This gear sits on a servo motor and turns the waist of a spray robot through a larger gear. The larger gear lies well beyond the end of the motor's shaft.

Distances count from the motor's flange face:

- Shaft: 22 mm in diameter, ending at 55 mm, with a 6 mm wide key and an M6 thread 14 mm deep in its end. The motor's pilot reaches to 6 mm.
- Mating gear: 91 teeth, module 2, 20°, hardened. Its teeth lie from 77 to 97 mm, and the centres are 116 mm apart.
- The housing leaves a passage 68 mm in diameter round the shaft.
- Torque 6 N m rated and 12.5 N m peak, both ways, at up to 3,000 rpm, in grease.
- The gear must not creep along the shaft, and must come off for service.
- 150 a year, two-shift use.

The centre distance settles the teeth: 2 × 116 / 2 − 91 = 25, with a tip diameter of 54 mm. The peak puts 12.5 / 0.025 = 500 N on them, which is light. Wear at nearly 8 m/s is the concern, so the part is 16MnCr5 with hobbed, case-hardened teeth. They are 22 mm wide and overlap the mating gear by 1 mm at each side.

The teeth must reach past the shaft, so the pinion is 91 mm long with its teeth at the far end. The hub is 40 mm in diameter, below the 45 mm root, and the hob runs out over it.

An 8 mm web inside rests on the shaft's end. An M6 × 20 screw draws it tight, which fixes the position along the shaft. The screw goes in through a 13 mm hole from the toothed end.

The web makes the ground 22 mm bore blind, so the keyway cannot be broached. It is slotted, and ends in a groove 29 mm across and 4 wide, where the tool runs out.

CAD program (build123d, mm):

```python
"""Waist pinion. z = 0 is the open end of its hub, 7 mm from the motor's flange face; z runs toward the teeth."""

import math
from build123d import *

LEAD_IN = 0.5
CLEAR = {3: 3.4, 4: 4.5, 5: 5.5, 6: 6.6, 8: 9, 10: 11, 12: 13.5, 16: 18}


def polar(r, angle):
    return (r * math.cos(math.radians(angle)), r * math.sin(math.radians(angle)))


MOTORS = {
    "waist": (130, 110, 6, 145, 8, 12, 22, 55, 6, 160, 78, 46),
    "shoulder": (130, 110, 6, 145, 8, 12, 22, 55, 6, 195, 116, 40),
    "elbow": (80, 70, 3, 90, 6, 10, 19, 35, 6, 148, 70, 27),
    "roll": (60, 50, 3, 70, 4, 7, 14, 30, 5, 104, 54, 22),
    "wrist": (60, 50, 3, 70, 4, 7, 10, 24, 3, 90, 54, 22),
}
WAIST_MODULE = 2
WAIST_TEETH = (91, 25)
WAIST_PINION_L, WAIST_PINION_SEAT, PINION_WEB = 91, 48, 8  # a screw draws the pinion's web against the end of the motor's shaft
BACKLASH = 0.1
UP = (Align.CENTER, Align.CENTER, Align.MIN)


def top(z=0, x=0, y=0):
    return Plane((x, y, z), (1, 0, 0), (0, 0, 1))


def disc(r, u=0, v=0):
    return Face(Wire.make_circle(r, top(0, u, v)))


def outline(points):
    """A polygon; a corner (u, v, r) is rounded."""
    ends = []
    for before, p, after in zip(points[-1:] + points, points, points[1:] + points[:1]):
        here = Vector(*p[:2])
        a, b = (Vector(*before[:2]) - here).normalized(), (Vector(*after[:2]) - here).normalized()
        half, r = math.radians(a.get_angle(b)) / 2, p[2] if len(p) > 2 else 0
        ends.append([here + a * (r / math.tan(half)), here + (a + b).normalized() * (r / math.sin(half) - r), here + b * (r / math.tan(half))] if r else [here])
    edges = []
    for this, following in zip(ends, ends[1:] + ends[:1]):
        edges += [Edge.make_three_point_arc(*this)] if len(this) > 1 else []
        edges.append(Edge.make_line(this[-1], following[0]))
    return Face(Wire(edges))


def pad(plane, sketch, height, edge=0, draft=0, mode=Mode.ADD):
    """Extrudes a sketch from a plane, with draft, and rounds its far edge."""
    way = plane.z_dir * math.copysign(1, height)
    face = plane * sketch
    with BuildPart(mode=Mode.PRIVATE) as boss:
        extrude(face if face.normal_at().dot(way) > 0 else -face, abs(height), taper=draft)
        if edge:
            fillet(boss.faces().sort_by(Axis((0, 0, 0), way))[-1].edges(), edge)
    add(boss.part, mode=mode)


def spin(profile, plane=Plane.XY, mode=Mode.ADD):
    """Revolves a profile (r, z) about the plane's normal."""
    revolve(plane.location * (Plane.XZ * outline(profile)), Axis(plane.origin, plane.z_dir), mode=mode)


def spur(module, teeth):
    """Involute teeth, 20 degrees; one points along x."""
    pitch, angle = module * teeth / 2, math.radians(20)
    base, root, tip = pitch * math.cos(angle), pitch - 1.25 * module, pitch + module

    def half(r):
        t = math.acos(min(base / r, 1))
        return math.degrees((math.pi * module - 2 * BACKLASH) / (4 * pitch) + math.tan(angle) - angle - math.tan(t) + t)

    foot, edges = max(base, root + 0.35 * module), []
    relief = half(foot) + math.degrees(0.22 * module / root)
    for k in range(teeth):
        a = 360 * k / teeth
        flanks = [[polar(r, a + side * half(r)) for r in (foot, (foot + tip) / 2, tip)] for side in (-1, 1)]
        edges += [Edge.make_line(polar(root, a - relief), flanks[0][0]), Edge.make_three_point_arc(*flanks[0]), Edge.make_line(flanks[0][2], flanks[1][2]),
                  Edge.make_three_point_arc(*flanks[1][::-1]), Edge.make_line(flanks[1][0], polar(root, a + relief)), Edge.make_line(polar(root, a + relief), polar(root, a + 360 / teeth - relief))]
    return Face(Wire(edges))


def stepped(steps, chamfer=LEAD_IN):
    """The profile of a turned piece from corners (r, z); a corner marked with a third value is chamfered."""
    profile = []
    for before, p, after in zip(steps[-1:] + steps, steps, steps[1:] + steps[:1]):
        toward = [tuple(a + (b - a) * chamfer / math.dist(p[:2], q[:2]) for a, b in zip(p[:2], q[:2])) for q in (before, after)]
        profile += toward if len(p) > 2 else [p]
    return profile


C = "chamfer"


def tip_radius(module, teeth):
    return module * (teeth + 2) / 2


def keyway(motor):
    """Width, and depth from the axis, of the DIN 6885 keyway for that motor's shaft."""
    shaft, key = MOTORS[motor][6], MOTORS[motor][8]
    return key, shaft / 2 + key / 2 - 0.2


def gear(blank, module, teeth, start, width):
    """A turned blank with teeth from start over width."""
    spin(blank)
    pad(top(start), disc(tip_radius(module, teeth) + 1) - spur(module, teeth), width, mode=Mode.SUBTRACT)


PINIONS = {"waist": (WAIST_PINION_L, 22), "roll": (28, 16)}
KEY_RELIEF = (14.5, 4)
WAIST_TIPS = [tip_radius(WAIST_MODULE, teeth) for teeth in WAIST_TEETH]
WAIST_PINION = stepped([(11, 0, C), (20, 0, C), (20, WAIST_PINION_L - PINIONS["waist"][1]), (WAIST_TIPS[1], WAIST_PINION_L - PINIONS["waist"][1]), (WAIST_TIPS[1], WAIST_PINION_L), (6.5, WAIST_PINION_L),
                        (6.5, WAIST_PINION_SEAT + PINION_WEB), (CLEAR[6] / 2, WAIST_PINION_SEAT + PINION_WEB), (CLEAR[6] / 2, WAIST_PINION_SEAT), (KEY_RELIEF[0], WAIST_PINION_SEAT),
                        (KEY_RELIEF[0], WAIST_PINION_SEAT - KEY_RELIEF[1]), (11, WAIST_PINION_SEAT - KEY_RELIEF[1])])


def cut_keyway(motor, length, start=0):
    key, deep = keyway(motor)
    with Locations((deep / 2, 0, start)):
        Box(deep, key, length, align=UP, mode=Mode.SUBTRACT)


length, width = PINIONS["waist"]
with BuildPart() as wheel:
    gear(WAIST_PINION, WAIST_MODULE, WAIST_TEETH[1], length - width, width)
    cut_keyway("waist", WAIST_PINION_SEAT)

result = wheel.part
```
